A camera head pans behind a clear dome. This gear passes the drive from the motor's pinion to the head's wheel, and turns a shaft whose end a position sensor reads. Heights are from the top face of the bracket.

- Wheel: brass, module 1, 72 teeth, centre 72 mm away. Pinion: stainless steel, 20 teeth, centre 46 mm away. Both have 20° teeth that cover heights 1 to 6.
- Shaft: 10 mm in diameter, ending at 13, with a 0.5 mm deep flat from 4 upwards.
- The shaft's bearing lies flush with the bracket. Its inner ring is 12.9 mm across, and nothing may rub on the outer ring.
- Torque at the wheel: 1.5 N m, 2.4 N m at a stop, both ways.
- Grease could fog the dome, so it runs dry.
- 20 a year.

Between a brass wheel and a steel pinion, acetal runs dry and quietly, so the idler is hobbed from an acetal blank. The centre distances fix it at module 1 and 72 teeth, 74 mm over the tips.

At a stop the tooth force is 2.4 / 0.036 = 67 N. On a 5 mm face the Lewis formula gives about 31 MPa, roughly half of what acetal yields at. The teeth are cut slightly thin for backlash.

A boss 12.6 mm across and 1 mm high stands on the bearing's inner ring only, and sets the teeth at the right height. Above them a 20 mm hub, 7 mm high, ends level with the shaft. It has an M3 set screw onto the flat. A thread in plastic is enough there, because the drive goes from tooth to tooth and the screw only turns the sensor's shaft.

The part in build123d (millimetres):

```python
"""Pan idler. z = 0 is the underside of the teeth, 1 mm above the bracket's top face."""

from functools import cache
from math import acos, cos, pi, radians, sin, tan
from typing import NamedTuple
from build123d import *

PITCH = {3: 0.5, 4: 0.7, 5: 0.8, 6: 1, 8: 1.25, 10: 1.5, 12: 1.75}  # ISO 261 coarse
BEARING_6800 = (10, 12.9, 19, 5)
HULL_D = 240
MODULE = 1
WHEEL_TEETH = 72
GEAR_W = 5
BACKLASH = 0.08
GEAR_HUB = 7
PIVOT_COLLAR_D = 12.6


def facing(at, way, x_way=None):
    """A place at a point, with its z along way."""
    return Plane(at, x_dir=x_way, z_dir=way).location


def on_round(r, z, angles):
    return [facing((r * cos(radians(a)), r * sin(radians(a)), z), (cos(radians(a)), sin(radians(a)), 0), (0, 0, 1)) for a in angles]


class Holes(NamedTuple):
    """A pattern of like holes; each place's z points out of the work."""
    places: list
    d: float
    depth: float
    through: bool = True
    thread: float = 0  # tapped length
    pitch: float = 0
    sink: float = 0  # diameter of a 90 degree countersink
    fit: bool = False  # reamed or bored, H7
    flat: bool = False  # flat floor


def tapped(places, size, length, through=False, pitch=0):
    pitch = pitch or PITCH[size]
    return Holes(places, size, length if through else length + 3 * pitch, through, length, pitch)


def drill(*patterns):
    for holes in patterns:
        r, over = holes.d / 2, 0.2
        mouth = [(holes.sink / 2, over), (holes.sink / 2, 0), (r, r - holes.sink / 2)] if holes.sink else [(r, over)]
        if holes.thread and not holes.through:
            floor = [(r, -holes.thread), (r - holes.pitch / 2, -holes.thread), (r - holes.pitch / 2, -holes.depth)]
        else:
            floor = [(r, -holes.depth)]
        cutter = Solid.revolve(Face(Plane.XZ * Wire.make_polygon([(0, over), *mouth, *floor, (0, -holes.depth)])), 360, Axis.Z)
        with Locations(*holes.places):
            add(cutter, rotation=(0, 0, 37), mode=Mode.SUBTRACT)


def lathe_section(outside, inside=(), start=0, grooves=(), lead=0.5):
    """Half section on XZ. outside, inside: steps (diameter, end) from start, a cone with its last diameter as a third; grooves: (root diameter, middle, width).

    Square edges get a lead-in.
    """
    def corners(steps):
        ends = [p for (d, end, *cone), begin in zip(steps, [start, *(step[1] for step in steps)]) for p in (Vector(d / 2, begin), Vector((cone or [d])[0] / 2, end))]
        return [p for p, before in zip(ends, [None, *ends]) if p != before]
    ring = corners(outside) + corners(inside or [(0, outside[-1][1])])[::-1]
    points = []
    for before, here, after in zip(ring[-1:] + ring, ring, ring[1:] + ring[:1]):
        a, b = before - here, after - here
        broken = lead and here.X and a.cross(b).Z < 0 and abs(a.dot(b)) < 1e-6 and min(a.length, b.length) >= 2.4 * lead
        points += [here + a.normalized() * lead, here + b.normalized() * lead] if broken else [here]
    with BuildSketch(Plane.XZ) as section:
        Polygon(*points, align=None)
        for root, middle, width in grooves:
            with Locations((root / 2, middle)):
                Rectangle(HULL_D, width, align=(Align.MIN, Align.CENTER), mode=Mode.SUBTRACT)
    return section.sketch


def gear_outline(teeth):
    """Involute teeth of 20 degrees, the first on +x."""
    pitch_r = MODULE * teeth / 2
    base, root, tip = pitch_r * cos(radians(20)), pitch_r - 1.25 * MODULE, pitch_r + MODULE

    def flank(r, turn, way):
        involute = lambda radius: tan(acos(min(base / radius, 1))) - acos(min(base / radius, 1))
        half = (pi * MODULE / 2 - BACKLASH) / (2 * pitch_r) + involute(pitch_r) - involute(r)
        return r * cos(turn + way * half), r * sin(turn + way * half)
    with BuildSketch() as outline:
        with BuildLine():
            for k in range(teeth):
                turn = 2 * pi * k / teeth
                ThreePointArc(*[flank(r, turn, -1) for r in (root, pitch_r, tip)])
                Line(flank(tip, turn, -1), flank(tip, turn, 1))
                ThreePointArc(*[flank(r, turn, 1) for r in (tip, pitch_r, root)])
                Line(flank(root, turn, 1), flank(root, turn + 2 * pi / teeth, -1))
        make_face()
    return outline.sketch


WHEEL_HUB = 20
GEAR_SCREW_Z = GEAR_W + GEAR_HUB / 2


def gear_screw(hub, bore):
    return [tapped(on_round(hub / 2, GEAR_SCREW_Z, [0]), 3, (hub - bore) / 2 + 0.8, True)]


def gear_blank(teeth, hub, bore):
    """The boss under a wheel bears on a bearing's inner ring."""
    boss = [(PIVOT_COLLAR_D, 0)] * (teeth == WHEEL_TEETH)
    return lathe_section([*boss, (MODULE * (teeth + 2), GEAR_W), (hub, GEAR_W + GEAR_HUB)], [(bore + 0.02, GEAR_W + GEAR_HUB)], -len(boss), lead=0)


def gear(teeth, hub, bore):
    with BuildPart() as piece:
        revolve(gear_blank(teeth, hub, bore), Axis.Z)
        extrude(gear_outline(teeth), GEAR_W + GEAR_HUB, both=True, mode=Mode.INTERSECT)
        drill(*gear_screw(hub, bore))
    return piece.part


WHEEL = (WHEEL_TEETH, WHEEL_HUB, BEARING_6800[0])


@cache
def make_pan_idler():
    return gear(*WHEEL)


result = make_pan_idler()
```
